- Covers the jaw channel of a gripper and is the track for two sliding seal sheets.
- Datum: centre of the housing's jaw face, x along jaw travel.
- Housing: 320 mm long, flat to y ±59. Its ends carry covers 3.42 mm thick, whose top edges must be covered too.
- Jaw necks: 72 x 49 mm, corners R12, centred at x ±83 closed and ±118 open.
- Seal sheets: 158 x 70 mm, centred on the necks, greased and lightly pressed down. Nothing may stand in their way.
- Mounting screws pass through 20 mm bores at x ±90, y ±48.
- Grinding dust and spray.
- 300 needed a year.

A flat blank does this job without a die: laser-cut 5052-H32, then drilled and countersunk on the mill. It is hard anodised because sheets rub on it with dust about.

At 326.8 mm it reaches over both end covers. Each slot is 109 x 51 mm, centred at x = 100.5, so the neck keeps 1 mm of air at both ends of its travel and at its sides. That leaves the sheet a lap of 7 mm lengthwise at worst, and 9.5 mm at the sides.

Twelve M4 screws hold the plate down. They are countersunk and stand at y ±40, which puts the edge of each sink 0.4 mm outside the sheets' track. The plate is 94 mm wide to give them an edge, and the mounting bores bite into its sides as notches.

CAD program (CadQuery, mm):

```python
"""Dust plate. The outer face is at z = 0."""

import cadquery as cq

CLEARANCE = {3: 3.4, 4: 4.5, 5: 5.5, 8: 9, 12: 13, 16: 17}
SINK = 0.1  # countersunk heads lie this far below the face
LENGTH = 320
CROSS_X = 90
MOUNT_Y = 48
MOUNT_BORE_D = 20
MOUNTS = [(sx * CROSS_X, sy * MOUNT_Y) for sx, sy in ((-1, -1), (1, 1), (1, -1), (-1, 1))]
STROKE = 35
FINGER_X = 83
PAD_L = 72
SHEET_T = 3.42
PLATE_W, PLATE_R, WINDOW_W, WINDOW_R, WINDOW_PLAY = 94, 4, 51, 2, 1
PLATE_L = LENGTH + 2 * SHEET_T
PLATE_SCREWS = [(sx * x, y) for sx in (-1, 1) for x in (22, 66, 136) for y in (-40, 40)]  # M4


def sunk_d(d):
    """Mouth of the countersink for an ISO 10642 head."""
    return 2.24 * d + 2 * SINK


def window():
    """Middle and length of the dust plate's slot for a jaw's pad."""
    return FINGER_X + STROKE / 2, PAD_L + STROKE + 2 * WINDOW_PLAY


middle, length = window()
windows = (
    cq.Workplane("XY")
    .pushPoints([(-middle, 0), (middle, 0)])
    .rect(length, WINDOW_W)
    .extrude(SHEET_T)
    .edges("|Z")
    .fillet(WINDOW_R)
)
plate = (
    cq.Workplane("XY")
    .rect(PLATE_L, PLATE_W)
    .extrude(SHEET_T)
    .edges("|Z")
    .fillet(PLATE_R)
    .cut(windows)
    .faces("<Z")
    .workplane(origin=(0, 0, 0))
    .pushPoints(MOUNTS)
    .hole(MOUNT_BORE_D)
    .faces("<Z")
    .workplane(origin=(0, 0, 0))
    .pushPoints(PLATE_SCREWS)
    .cskHole(CLEARANCE[4], sunk_d(4), 90)
)

result = plate
```
